Please design the shaft of a watch balance, which swings at 3 Hz and must survive a 1 m fall of the watch.

Heights start at the inner face of the dial-side shock setting. The other setting's face is at 2.05. Each has a 0.12 mm hole, a 0.35 mm recess 0.08 deep in front of it, and a cap jewel 0.20 behind its face.

The shaft carries the balance wheel (bore 0.80, from 1.10 to 1.50), the hairspring collet (bore 0.58, from 1.52 to 1.85) and a 0.3 mm ruby pin, 0.68 from the axis, that works the fork at 0.48 to 0.60. A guard finger at 0.10 to 0.22 must pass once a swing, on the pin's side. Its 0.2 mm wide tip then comes within 0.30 of the axis. At rest it stays 0.435 away and must be blocked from crossing. Plate pocket: 3 mm. 500,000 a year.

Friction wants thin pivots and the fall wants thick ones. I make the pivots 0.1 mm and put 0.27 mm shoulders right behind them. The shoulders stand inside the 0.35 mm recesses with 0.04 mm all round, so in a knock they land before the pivots take the whole blow. The staff is 2.41 mm long between caps 2.45 apart.

Both rollers are part of the staff, which saves two press fits. The large one, 2.2 mm across, carries the ruby pin and stays 0.08 mm from the fork. Its pin hole is 0.31 mm, which leaves the 0.3 mm ruby 0.005 mm all round for the shellac that holds it. A press fit in a 0.29 mm hole would ask for 3% of stretch, and hardened steel yields below 1%, so the roller or the ruby might crack. The small one is 0.8 mm, so the resting finger clears it by 0.035. A 0.5 mm crescent, 0.48 from the axis, lets the finger through.

The wheel presses on 0.82 mm against a 1.0 mm shoulder, the collet on 0.6. The crescent and off-centre hole suit moulding in 420 steel. The pivots are then turned, and the seats ground after hardening.

The model, in CadQuery:

```python
"""Balance staff.

z starts at the movement's dial seat and rises toward the dial. The brief's heights
start at z = -1.5 (FLOOR) and run the other way: height h lies at z = -1.5 - h.
"""

import cadquery as cq

PLAY = 0.03
TIGHT = 0.02
FLOOR = -1.5
SEAT = -3.55
PIVOT_HOLE = 0.3
PIVOT = PIVOT_HOLE - PLAY
FORK = (-2.1, -1.98)
BALANCE_WHEEL = (-3.0, -2.6)
ROLLER_R = 0.68
IMPULSE_D = 0.3
BALANCE_BORE = 0.8
COLLET_BORE = 0.6
BALANCE_PIVOT = 0.1
IMPULSE_HOLE = IMPULSE_D + 0.01  # the ruby pin is set in shellac


def rod(d, span, x=0, y=0):
    return cq.Workplane("XY", origin=(x, y, span[0])).circle(d / 2).extrude(span[1] - span[0])


def steps(start, *stations):
    """A stepped shaft from start upward: each station is (diameter, its top)."""
    shaft = cq.Workplane("XY")
    for d, top in stations:
        shaft = shaft.add(rod(d, (start, top)))
        start = top
    return shaft.combine()


LOW_END, HIGH_END = FLOOR + 0.18, SEAT - 0.18  # pivots end at their cap jewels
ROLLER = (-2.42, FORK[0] - 0.08)
BALANCE_STAFF = [(BALANCE_PIVOT, SEAT - 0.04), (PIVOT, SEAT + 0.1), (COLLET_BORE, BALANCE_WHEEL[0] - 0.02), (BALANCE_BORE + TIGHT, BALANCE_WHEEL[1]),
                 (1.0, ROLLER[0]), (2.2, ROLLER[1]), (0.8, FLOOR - PLAY), (PIVOT, FLOOR + 0.04), (BALANCE_PIVOT, LOW_END)]

result = (
    steps(HIGH_END, *BALANCE_STAFF)
    .cut(rod(0.5, (ROLLER[1], FLOOR), 0.48))  # the crescent lets the guard finger pass
    .cut(rod(IMPULSE_HOLE, ROLLER, ROLLER_R))
)
```
